A belt pulley and a 698 ball bearing sit on the same motor shaft, 3.0 mm apart, and we need the piece that keeps them there. The shaft is 7.98 mm across at that point, and widens to the bearing's seat of 8.008 mm in the last millimetre before the bearing. An M3 screw in its end pulls the pulley toward the bearing; allow 1.5 kN. The bearing's inner ring is 11.5 mm across at its face, and its outer ring, which stands still, begins at 11.7. A fixed lip with a 16 mm bore surrounds the last millimetre before the bearing. The shaft turns at 2,000 rpm beside a person's leg, in sweat. The 3.0 mm is nominal: the real distance follows from the parts as made. We need five a year.

This is a plain sleeve, and its outside diameter is the one real choice. It has to press on the inner ring and never touch the outer one, so I stop at 11 mm, a quarter of a millimetre inside the ring's edge all round. That also leaves 2.5 mm to the fixed lip.

The bore is 8.1 mm, loose on the shaft, because the end faces do the work. They have 43 mm2 of area, so 1.5 kN presses them with about 35 MPa.

I turn it from stainless 303, which needs no coating against sweat that would change its length. It is turned 3.2 mm long, and ground at assembly to the distance measured between pulley and bearing, nominally 3 mm. A sleeve turned to just those 3 mm would leave nothing to grind off, and would be too short wherever the real distance is longer.

The model, in build123d:

```python
"""Pulley spacer."""

import math
from build123d import *

B698 = (8, 19, 6)
PLATE = 6  # thickness of the plate that carries the motor
UPPER_Z = (7, 20, 21)  # teeth from, teeth to, flange to
BELT_1_Z = (UPPER_Z[0] + UPPER_Z[1]) / 2
BASE_Z = (PLATE, 23, 30)
MOTOR_PULLEY = (22, 1, 13)  # flange diameter and thickness, face


def broken(profile):
    """A profile of (r, z), where a third number is the chamfer of that corner."""
    points = []
    for k, (r, z, *size) in enumerate(profile):
        for other in (profile[k - 1], profile[(k + 1) % len(profile)]) if size else [None]:
            share = size[0] / math.hypot(other[0] - r, other[1] - z) if size else 0
            points.append((r + (other[0] - r) * share, z + (other[1] - z) * share) if size else (r, z))
    return points


FRONT_BEARING_Z = BASE_Z[2] - B698[2]
MOTOR_PULLEY_Z = [BELT_1_Z + side * (MOTOR_PULLEY[2] / 2 + MOTOR_PULLEY[1]) for side in (-1, 1)]
SPACER_8 = 11
GRINDING = 0.2  # extra length, ground off at assembly to suit the measured distance


def sleeve(bore, outside, long):
    return [((bore + 0.1) / 2, 0), (outside / 2, 0), (outside / 2, long), ((bore + 0.1) / 2, long)]


PULLEY_SPACER = sleeve(B698[0], SPACER_8, FRONT_BEARING_Z - MOTOR_PULLEY_Z[1] + GRINDING)
profile = PULLEY_SPACER

with BuildPart() as part:
    with BuildSketch(Plane.XZ):
        Polygon(*broken(profile), align=None)
    revolve(axis=Axis.Z)

result = part.part
```
